A portable concrete mixer stands on two wheels and one leg; 4,000 legs are needed a year. The leg takes over from a 40 × 50 mm box post that ends 425 mm above the floor, and runs down to a 3 mm foot plate welded under it. Measured from the floor and from the post's outer face, two M8 bolts cross the post's 50 mm width at 440 and 495 mm, 28 mm inboard, and a third enters the outer face centrally at 456 mm. A 22 mm handle tube is welded across the leg's outer face at 497 mm, and 230 N there lifts the mixer. The foot brings up 1,030 N. On a 10° slope it also brings 180 N along the wheels' axle, or 370 N square to the post's outer face: that way the wheels roll, and the leg alone holds the loaded mixer's 2,140 N.

The leg has to clasp the post and carry on to the ground in one piece. A channel does this: it slides over the post from outside, and its two flanges take the cross bolts while its web takes the third. I laser cut it from 2.66 mm S235 and bend it twice, which needs no die of its own.

The inside is 50.6 mm wide, 0.6 mm over the post, and the bolts draw the flanges in. The flanges are 39 mm deep overall, enough to hold the bolts 28 mm in. The top ends at 527 mm, so the web backs the handle tube over its full height.

Bending is worst 440 mm up, where the lower cross bolt's holes weaken the flanges. Against the weaker axis, 370 N × 440 mm = 163 Nm on about 1,150 mm³ gives 142 MPa, and S235 yields at 235 MPa. The open inner side leaves both ends easy to reach for welding and paint.

The model, in OpenSCAD:

```openscad
// Leg: y runs up from its lower end, 3.04 mm above the floor, and z inboard from the web's outer face, 2.66 mm outside the post.

$fn = 96;

LEG_T = 2.66;
HEAVY_T = 3.04;
BEND_R = 3;
M8_HOLE = 9;
POST_X = 381;
POST_W = 40;
POST_D = 50;
POST_OUT = POST_X + POST_W / 2;
// the three bolts: x from the mixer's middle, z from the floor
JOINT_X = 373;
JOINT_Z = [440, 495];
SIDE_BOLT_Z = 456;
CHANNEL_W = POST_D + 0.6;  // inside of the leg; the bolts draw the flanges in
CHANNEL_X = POST_OUT + LEG_T;
LEG_TOP = 527;
LEG_DEPTH = 39;

foot = HEAVY_T;
top = LEG_TOP;
eps = 0.1;

// Rectangle standing on y = 0, with its two lower corners rounded
module bend_profile(w, h, r) {
    hull() {
        for (side = [-1, 1])
            translate([side * (w / 2 - r), r])
                circle(r = r);
        translate([-w / 2, r])
            square([w, h - r]);
    }
}

module channel_profile() {
    difference() {
        bend_profile(CHANNEL_W + 2 * LEG_T, LEG_DEPTH, BEND_R + LEG_T);
        translate([0, LEG_T])
            bend_profile(CHANNEL_W, LEG_DEPTH, BEND_R);
    }
}

module flange_holes() {
    for (z = JOINT_Z)
        translate([0, z - foot, CHANNEL_X - JOINT_X])
            rotate([0, 90, 0])
                cylinder(d = M8_HOLE, h = 2 * CHANNEL_W, center = true);
}

module web_hole() {
    translate([0, SIDE_BOLT_Z - foot, -eps])
        cylinder(d = M8_HOLE, h = LEG_DEPTH);
}

module channel() {
    difference() {
        translate([0, top - foot, 0])
            rotate([90, 0, 0])
                linear_extrude(height = top - foot)
                    channel_profile();
        flange_holes();
        web_hole();
    }
}

channel();
```
